The motor of a small test boat stands high above the deck, and its reciprocating drive shakes it sideways. A brace is wanted from the motor's mounting plate to the deck's port edge. Coordinates are x to starboard from the centre line, y forward from the push rod, and z up from the deck.

1. Lower end: an M3 stud at x = −140, y = 330, standing 8.5 mm above the deck. Its lock nut is 4 mm high.
2. Upper end: an M3 screw at x = −28, z = 85.5, in an upright face at y = 65 that looks forward.
3. The motor, 45 mm across, runs forward from that face about x = 0, z = 103.
4. Load: 10 N along the brace, pulling and pushing in turn, 5 times a second.
5. It must come off with hand tools.
6. Outdoors, wet. Five a year.

One end lies flat and the other stands upright, 112 mm further inboard. A strip cut to a slanted outline and bent twice joins them without a weld or a twist, because both bend lines lie square to the boat's length and so are parallel.

I use 3 mm aluminium 5052-H32, laser cut, with inside bends of 3 mm. This alloy takes a bend as tight as its thickness. The foot bends up by 16 degrees and the head by another 74.

The strip is 11 mm wide measured across the boat, about 10 mm square to its own length. The sloping part is 280 mm long. Pushed endwise with pinned ends it buckles at π² × 70,000 × 22.7 / 280² = 200 N, twenty times the load.

Both ends are rounded about 3.4 mm holes. On the stud, 3 mm of strip leaves 5.5 mm for the 4 mm nut. The rounded head keeps about 5 mm away from the motor.

CAD program (FreeCAD, mm):

```python
"""Port stay. The origin is the foot's hole, on the deck's upper face. DECK_TOP and the heights ending in _Z count from 141.5 below that face."""

import FreeCAD as App
import Part
from FreeCAD import Vector
from math import atan2, degrees, hypot

CLEAR = {3: 3.4, 4: 4.5, 5: 5.5}
HULL_H = 70
KEEL_Z = 70
DECK_Z = KEEL_Z + HULL_H
DECK_T = 1.5
DECK_TOP = DECK_Z + DECK_T
STAY_W, STAY_T, STAY_BEND_R = 11, 3, 3
STAY_FOOT_X, STAY_FOOT_Y, STAY_FOOT_L, STAY_TAB_L = 140, 330, 12, 8
CRANK_Z = 201
BACK_Y = 31
CASE_FLOOR = 8
POCKET_DEPTH = 21
FLOOR_Y = BACK_Y + CASE_FLOOR
PLATE_FACE_Y, MOTOR_PLATE_T = FLOOR_Y + POCKET_DEPTH, 5
MOTOR_Y = PLATE_FACE_Y + MOTOR_PLATE_T
CASE_SCREWS = ((28, 26), (22, -22))
STAY_HEAD_X, STAY_HEAD_Z = CASE_SCREWS[0][0], CRANK_Z + CASE_SCREWS[0][1]
STAY_RUN = STAY_FOOT_Y - MOTOR_Y - STAY_FOOT_L - STAY_BEND_R - STAY_T
STAY_RISE = STAY_HEAD_Z - DECK_TOP - STAY_TAB_L - STAY_BEND_R - STAY_T
STAY_SLOPE, STAY_L = degrees(atan2(STAY_RISE, STAY_RUN)), hypot(STAY_RUN, STAY_RISE)


def bend(angle):
    """A bend of the strip, from the origin towards -y and up."""
    section = Part.Face(Part.makePolygon([
        Vector(-STAY_W / 2, 0, 0),
        Vector(STAY_W / 2, 0, 0),
        Vector(STAY_W / 2, 0, STAY_T),
        Vector(-STAY_W / 2, 0, STAY_T),
        Vector(-STAY_W / 2, 0, 0),
    ]))
    return section.revolve(Vector(0, 0, STAY_BEND_R + STAY_T), Vector(-1, 0, 0), angle)


def stay_end(length):
    """A foot or tab: round about its hole at the origin, and reaching to -y."""
    right, left = Vector(STAY_W / 2, 0, 0), Vector(-STAY_W / 2, 0, 0)
    low_right, low_left = Vector(STAY_W / 2, -length, 0), Vector(-STAY_W / 2, -length, 0)
    outline = Part.Wire([
        Part.Arc(right, Vector(0, STAY_W / 2, 0), left).toShape(),
        Part.LineSegment(left, low_left).toShape(),
        Part.LineSegment(low_left, low_right).toShape(),
        Part.LineSegment(low_right, right).toShape(),
    ])
    end = Part.Face(outline).extrude(Vector(0, 0, STAY_T))
    return end.cut(Part.makeCylinder(CLEAR[3] / 2, STAY_T + 2, Vector(0, 0, -1)))


side = -1

inward, heel = side * (STAY_HEAD_X - STAY_FOOT_X), STAY_BEND_R + STAY_T
slope = App.Placement(Vector(0, -STAY_FOOT_L, heel), App.Rotation(Vector(1, 0, 0), -STAY_SLOPE)) * App.Placement(Vector(0, 0, -heel), App.Rotation())
knee = slope * App.Placement(Vector(inward, -STAY_L, 0), App.Rotation())
tab = App.Placement(
    Vector(inward, MOTOR_Y - STAY_FOOT_Y, STAY_HEAD_Z - DECK_TOP),
    App.Rotation(Vector(-1, 0, 0), Vector(0, 0, 1), Vector(0, 1, 0)),
)

run = Part.Face(Part.makePolygon([
    Vector(STAY_W / 2, 0, 0),
    Vector(-STAY_W / 2, 0, 0),
    Vector(inward - STAY_W / 2, -STAY_L, 0),
    Vector(inward + STAY_W / 2, -STAY_L, 0),
    Vector(STAY_W / 2, 0, 0),
])).extrude(Vector(0, 0, STAY_T))

strip = stay_end(STAY_FOOT_L).multiFuse([
    bend(STAY_SLOPE).translated(Vector(0, -STAY_FOOT_L, 0)),
    run.transformed(slope.toMatrix()),
    bend(90 - STAY_SLOPE).transformed(knee.toMatrix()),
    stay_end(STAY_TAB_L).transformed(tab.toMatrix()),
]).removeSplitter()

result = strip
Part.show(result)
```
